Under the plastic cap of each wrist joint in a robot arm, something must take the cap's screws and hold the joint's wires on the axis. Heights are from the tops of three studs, angles from the side where other cables come up.

- Studs: M3 threads on a 31 mm radius at 60, 180 and 300°. A drive board lies 20 mm below their tops.
- Cap: stands at 3 mm height and is held by three M3 × 6 screws through 2.2 mm of plastic, on a 31 mm radius at 80, 200 and 320°.
- Wires: a bundle up to 3.4 mm thick runs down the axis and twists below its tie, which is 2.5 mm wide.
- The cables at 0° need an open way past the edge.
- The cap's inside leaves a 38 mm radius.
- Technicians remove it to reach the board. 3,000 a year.

The cap's screws need thread, and it will be used again and again. In 3 mm steel an M3 gets six turns directly, with no nuts or inserts. A plastic carrier would wear. So the plate is laser cut from 3 mm DC01, bent, tapped and zinc plated.

Studs and cap screws share one radius, so a strip 9 mm wide along that circle carries all six holes. It runs from 60° round the back to 320° and stays open at the front, where the cables come up. They need not be threaded through when the plate is lifted. Its outer edge is at 35.5 mm, clear of the cap.

From the back a 6 mm tongue reaches in and bends down beside the axis, its face 3.5 mm off centre, so the bundle lies almost on the axis and twists evenly. The tongue reaches 12 mm down and stays 8 mm above the board. Notches 1.2 mm deep in its edges keep the tie from slipping.

The part in OpenSCAD (millimetres):

```openscad
// Small fixing plate.

$fn = 180;
eps = 0.01;

clear = 3.4;  // clearance holes
tapped_sheet = 3;
stud_r = 31;
well_r = 31;
well_angle = 80;
stud_angle = 60;
band = 9;
anchor_tongue = 6;
anchor_offset = 3.5;
tie_notch = [3, 1.2];  // in both edges of a tongue, a thickness past its bend, for a 2.5 mm cable tie: long, deep
tab = 12;

function polar(r, angle) = r * [cos(angle), sin(angle)];

function arc(r, from, to, centre = [0, 0]) =
    let (n = ceil(abs(to - from) * $fn / 360))
    [for (k = [0 : n]) centre + polar(r, from + (to - from) * k / n)];

// Holes along z, on a circle.
module drills(d, r, start, low, high) {
    for (k = [0 : 2])
        rotate([0, 0, start + 120 * k])
            translate([r, 0, low - eps])
                cylinder(d = d, h = high - low + 2 * eps);
}

// From a plate's underside to the middle of its tongue's notches.
function tie_drop(sheet) = 2 * sheet + tie_notch[0] / 2;

// A strip from x = -root toward the axis and down beside it; the harness's tie lies captive in its notches.
module tongue(root, drop, sheet) {
    face = -anchor_offset;
    bend = -anchor_offset - 2 * sheet;
    difference() {
        rotate([90, 0, 0])
            linear_extrude(anchor_tongue, center = true)
                polygon(concat(
                    [[-root, 0], [-root, sheet]],
                    arc(2 * sheet, 90, 0, [bend, -sheet]),
                    [[face, -drop], [face - sheet, -drop]],
                    arc(sheet, 0, 90, [bend, -sheet])
                ));
        for (side = [1, -1])
            translate([face, side * anchor_tongue / 2, -tie_drop(sheet)])
                cube([3 * sheet, 2 * tie_notch[1], tie_notch[0]], center = true);
    }
}

// A ring that is open toward the side port, where the cables come up.
module fixing_outline() {
    first = stud_angle;
    last = well_angle + 240;
    difference() {
        polygon(concat(
            arc(stud_r + band / 2, first, last),
            arc(band / 2, last, last + 180, polar(stud_r, last)),
            arc(stud_r - band / 2, last, first),
            arc(band / 2, first + 180, first + 360, polar(stud_r, first))
        ));
        for (k = [0 : 2])
            translate(polar(stud_r, stud_angle + 120 * k))
                circle(d = clear);
    }
}

difference() {
    union() {
        linear_extrude(tapped_sheet) fixing_outline();
        tongue(stud_r - 3, tab, tapped_sheet);
    }
    drills(3, well_r, well_angle, 0, tapped_sheet);
}
```
